When a test socket shuts, a spring in its lid presses an oscillator onto six sprung contacts. Heights are in mm above the board.
- Seat in the lid: a blind 2.4 bore, 2.1 deep, facing down, with a 2.65 lead-in cone. Its floor is at 9.25 when latched and 9.1 when the lid is held fully down.
- Device: 1.5 to 1.9 thick, standing on contact tips at 5.25.
- The contacts together give 0.66 N of preload and then 3.3 N/mm, over a stroke of 0.7.
- Each contact must get 0.25 to 0.6 N.
- The spring must stay in the lid when it is open and upright, without a separate fastener.
- It must never close solid.
- Oven air at 125 °C; 5,000 a year.

Six contacts want 1.5 to 3.6 N in all. A coil of 0.3 stainless spring wire, 2.1 outside, with five open turns gives 71,000 × 0.3⁴ / (8 × 1.8³ × 5) = 2.5 N/mm.

It is 3.9 long when free. Balanced against the contacts, it presses with about 2.3 N on a 1.5 device and 2.8 N on a 1.9 one, or 0.38 to 0.47 N a contact. Held fully down on the thickest device it is still 2.65 long, against about 2.4 solid.

The spring fastens itself. Its first turn is wound 0.08 wider than the bore, and the lead-in cone squeezes it in. Half a turn then narrows to 2.1, so the working turns run clear of the wall. The last turn is closed, which gives the device's cover a nearly flat ring to bear on.

The model, in build123d:

```python
"""Pressure spring at its free length. Z = 0 is the floor of the lid's bore, and Z points down to the device."""

from math import cos, radians, sin
from build123d import *

CUP_D = 2.4
PRESSER_WIRE, PRESSER_D, PRESSER_PITCH, PRESSER_TURNS, CLOSED_PITCH = 0.3, 2.1, 0.6, 5, 0.31
FOOT_D = CUP_D + 0.02  # drawn as the bore squeezes it, just into the wall; wound to CUP_D + 0.08 = 2.48
PRESSER_COILS = [(1, CLOSED_PITCH, FOOT_D), (0.5, PRESSER_PITCH, (FOOT_D + PRESSER_D) / 2),
                 (PRESSER_TURNS - 0.5, PRESSER_PITCH, PRESSER_D), (1, CLOSED_PITCH, PRESSER_D)]


def polar(length, angle):
    return Vector(length * cos(radians(angle)), length * sin(radians(angle)))


def wire_along(path, wire):
    with BuildPart() as spring:
        with BuildSketch(Plane(path @ 0, z_dir=path % 0)):
            Circle(wire / 2)
        sweep(path=path)
    return spring.part


with BuildLine() as path:
    start, angle = Vector((FOOT_D - PRESSER_WIRE) / 2, 0, PRESSER_WIRE / 2), 0
    for turns, pitch, d in PRESSER_COILS:
        r = (d - PRESSER_WIRE) / 2
        coil = Helix(pitch, turns * pitch, r, mode=Mode.PRIVATE)
        coil = Pos(start - polar(r, angle)) * Rot(0, 0, angle) * coil
        add(coil)
        start, angle = coil @ 1, angle + 360 * turns

result = wire_along(path.wire(), PRESSER_WIRE)
```
